Charging panel in the back of a delivery robot's skirt. Heights are from the floor; depths are distances behind the vertical axis of the skirt's round back, mm.
- It fills an opening 89 wide at the hem (height 37), 84 wide at its top (154), corners R6, flush with a skirt of radius 261 at 37 and 252.5 at 187.
- Two contact strips, 45 × 6.3 × 0.8, lie flat at depth 260, heights 62 and 94. Their end legs pass inward to take plugs.
- A charge socket and a switch, both 16 in diameter, sit 13 either side of centre at height 128, depth 238, under a rubber cap 58 × 30 whose 2.5 tail passes through at height 118.
- A steel bracket stands behind, face at depth 242, with screw holes 34 either side of centre at heights 62 and 101.
- Docking pushes with up to 160 N on the strips.
- Floor water, indoor temperatures. 2,000 a year.

Curved skin, a deep well and seats for live contacts in one insulating piece call for a moulding. PC-ABS with 3 mm walls takes the knocks of docking, and everything draws straight along the robot's length, without slides.

The skin follows the skirt with a 0.5 mm gap. The strips need flat ground on a round surface, so two lands stand slightly proud at depth 260. They are cored from behind to 3 mm, which avoids sink marks. Slots at their ends pass the strips' legs.

The well is 58 × 30 mm at its floor and widens outward for draft. Its walls and floor are 2 mm thick, thin enough for the panel nuts. Two 16.2 mm holes take socket and switch, and a 3 mm hole takes the cap's tail.

Four 8.5 mm bosses end on the bracket's face, with pilots for 4.2 mm tapping screws. They lead the 160 N into steel, at about 40 N each, and spare the skirt.

The inside corners at the bosses' roots, around the well and in the cores behind the lands have radii of 1 mm, because PC-ABS cracks from sharp notches when knocked.

The model, in CadQuery:

```python
"""Dock panel. x is forward, y left, z up from the floor; the axis of the skirt's round back stands at x = -20, so a depth of 260 is x = -280."""

import math
import cadquery as cq

WALL = 3
SEAM = 0.5
DRAFT = 1
ROOT_R = 1  # inside corners, as PC-ABS cracks from sharp notches
BOSS_D, PILOT_D = 8.5, 3.3  # bosses for 4.2 tapping screws
REAR_X = -20
REAR_R = 246
HEM_Z = 37
DOCK_HALF, DOCK_TOP, PORT_Z, PORT_X, PORT = 42, 154, 128, -258, (58, 30)
CONTACT_Z = (62, 94)
CONTACT_X = -280
CONTACT_L = 45
CONTACT_W = 6.3
DOCK_X = -262
DOCK_BOSSES = [(y, z) for y in (34, -34) for z in (62, 101)]
TETHER_D = 2.5
TETHER_DROP = 10


def facing(at, way=1):
    """A plane that looks forward, or back if way is -1; its y runs upward."""
    return cq.Plane(at, (0, way, 0), (way, 0, 0))


def taper(plane, *sections):
    """A ruled loft through rounded rectangles (height, width, length, corner radius) over a plane."""
    sketches = [
        cq.Sketch().rect(w, h).vertices().fillet(r).moved(cq.Location((0, 0, z)))
        for z, w, h, r in sections
    ]
    return cq.Workplane(plane).placeSketch(*sketches).loft(ruled=True)


def peg(plane, d, length, draft=DRAFT):
    """A drafted pin: d across on the plane, growing over its length behind it."""
    root = d / 2 + length * math.tan(math.radians(draft))
    return cq.Workplane(
        obj=cq.Solid.makeCone(root, d / 2, length, plane.origin - plane.zDir * length, plane.zDir)
    )


def skirt_body(inset):
    """The bulk of the skirt's round back, below its bevelled top."""
    low, high = HEM_Z - inset, 187 - inset / 3
    return cq.Workplane(
        obj=cq.Solid.makeCone(
            REAR_R + 15 - inset,
            REAR_R + 6.5 - inset,
            high - low,
            cq.Vector(REAR_X, 0, low),
            cq.Vector(0, 0, 1),
        )
    )


def dock_gap(grow=0):
    half, top = DOCK_HALF + grow, DOCK_TOP + grow
    return (
        cq.Workplane("YZ")
        .workplane(offset=-300)
        .polyline([(-half - 3, 20), (half + 3, 20), (half, top), (-half, top)])
        .close()
        .extrude(60)
        .edges("|X and >Z")
        .fillet(6)
    )


PORT_PLANE = facing((PORT_X, 0, PORT_Z), -1)


def port_well(grow):
    return taper(
        PORT_PLANE,
        (-grow, PORT[0] + 2 * grow, PORT[1] + 2 * grow, 5 + grow),
        (25, PORT[0] + 1 + 2 * grow, PORT[1] + 1 + 2 * grow, 5.5 + grow),
    )


part = skirt_body(0).intersect(dock_gap(-SEAM))
for z in CONTACT_Z:  # flat lands under the contact strips
    land = taper(
        facing((CONTACT_X, 0, z), -1), (-6, CONTACT_L + 9, 14, 4), (0, CONTACT_L + 6, 11, 2.5)
    )
    part = part.union(cq.Workplane(obj=land.val().transformGeometry(cq.Matrix())))

part = part.cut(skirt_body(WALL).cut(port_well(2)))
part = part.cut(port_well(0).faces(">X").edges().fillet(ROOT_R))

port_floor = cq.Workplane(PORT_PLANE).workplane(offset=-3)
part = part.cut(port_floor.pushPoints([(13, 0), (-13, 0)]).circle(16.2 / 2).extrude(4))
part = part.cut(
    cq.Workplane(PORT_PLANE)
    .workplane(offset=-3)
    .center(0, -TETHER_DROP)
    .circle((TETHER_D + 0.5) / 2)
    .extrude(4)
)

for y, z in DOCK_BOSSES:
    part = part.union(peg(facing((DOCK_X, y, z)), BOSS_D, 16).intersect(skirt_body(1)))

# the skin's inner face, where the well and the four bosses are rooted
inside = max(part.faces().vals(), key=lambda face: len(face.innerWires()))
part = part.newObject([e for wire in inside.innerWires() for e in wire.Edges()]).fillet(ROOT_R)

for y, z in DOCK_BOSSES:
    part = part.cut(peg(facing((DOCK_X - 10.6, y, z), -1), PILOT_D - 0.2, 11, 0.5))

for z in CONTACT_Z:
    part = part.cut(
        taper(facing((CONTACT_X, 0, z)), (WALL, CONTACT_L - 10, 6, 2), (10, CONTACT_L - 9, 7, 2.5))
        .faces("<X")
        .edges()
        .fillet(ROOT_R)
    )
    for y in (CONTACT_L / 2 - 1.2, 1.2 - CONTACT_L / 2):  # slots for the strip's legs
        part = part.cut(
            taper(
                facing((CONTACT_X, y, z)),
                (-5, 2.4, CONTACT_W, 0.1),
                (10, 3, CONTACT_W + 0.6, 0.4),
            )
        )

result = part
```
